- Two of these turn in a robot's wrist, at right angles, and bring the roll drive round the corner. One design must serve both places.
- Datum: the point where the two axes cross; distances run outward along the shaft.
- Mitre gear, bore 8 mm, from 10 to 24 mm, with an M3 set screw at 19. Nothing may stand out of its front.
- Two sealed ball bearings, 8 × 16 × 5 mm, at 24 to 29 and 44 to 49 mm. Their inner rings are 10.6 mm across.
- Outer end, first place: a belt pulley, bore 8 mm, from 52 to 64.5 mm, with an M4 set screw at 59.
- Outer end, second place: a reducer's input with an 8 mm bore, flat on one side 3.5 mm from the axis, from 53.5 to 65 mm. In front of it is a recess 11.5 mm across.
- 0.7 N m peak, about 2,100 rpm; belt pull about 100 N.
- 800 a year.

The bores set the diameter at 8 mm, and that is ample. Torsion is 16 × 700 / (π × 8³) = 7 MPa. The belt's 100 N, about 12 mm outside the outer bearing's middle, bends the shaft with 24 MPa. The material, 42CrMo4, has far more strength than this needs.

The shaft is turned from both ends in a collet and runs from 11 to 64 mm, so it stays inside the gear's front. It is 7.98 mm across: it slides through both bearings and is then set with retaining compound.

A collar 10.5 mm across, from 49 to 52 mm, bears on the outer bearing's inner ring only. With the gear's hub at the other end it holds both bearings. The same collar sets the pulley's place, and it fits the reducer's recess.

Two flats, 0.5 mm deep, are milled on the same side. The inner one takes the gear's set screw. The outer one takes the pulley's screw or fits the reducer's flatted bore, which makes one shaft serve twice.

The part in FreeCAD (millimetres):

```python
"""Gear shaft."""

import FreeCAD as App
import Part
from FreeCAD import Vector

LEAD = 0.5  # lead-in chamfer of seats and spigots
RACE_SLIP = 0.02  # of the shaft in its inner ring, where it slides home and is then set with retaining compound
FLAT = 0.5  # depth of the flats that set screws bear on
PULLEY_Y = 52  # inner face of the wrist pulleys
TRUNNION_COLLAR = 10.5
SMALL_BEARING = (8, 16, 5)
SHAFT_SEATS, SHAFT_ENDS = (24, 49), (11, 64)  # from the wrist centre: span of a gear shaft's bearings, and its ends


def turned(profile):
    """A solid of revolution about z from (radius, z) corners."""
    points = [Vector(r, 0, z) for r, z in profile]
    face = Part.Face(Part.makePolygon(points + points[:1]))
    return face.revolve(Vector(0, 0, 0), Vector(0, 0, 1), 360)


def flat_on(d, z0, z1):
    width = d + 4
    return Part.makeBox(2 * FLAT, width, z1 - z0, Vector(d / 2 - FLAT, -width / 2, z0))


SEAT_IN, SEAT_OUT = SHAFT_SEATS
bottom, top = SHAFT_ENDS
r = (SMALL_BEARING[0] - RACE_SLIP) / 2
collar = TRUNNION_COLLAR / 2

shaft = turned([
    (0, bottom),
    (r - LEAD, bottom),
    (r, bottom + LEAD),
    (r, SEAT_OUT),
    (collar - LEAD, SEAT_OUT),
    (collar, SEAT_OUT + LEAD),
    (collar, PULLEY_Y - LEAD),
    (collar - LEAD, PULLEY_Y),
    (r, PULLEY_Y),
    (r, top - LEAD),
    (r - LEAD, top),
    (0, top),
])
flats = [flat_on(SMALL_BEARING[0], bottom, SEAT_IN - 1), flat_on(SMALL_BEARING[0], PULLEY_Y + 1, top)]

result = shaft.cut(flats)
Part.show(result)
```
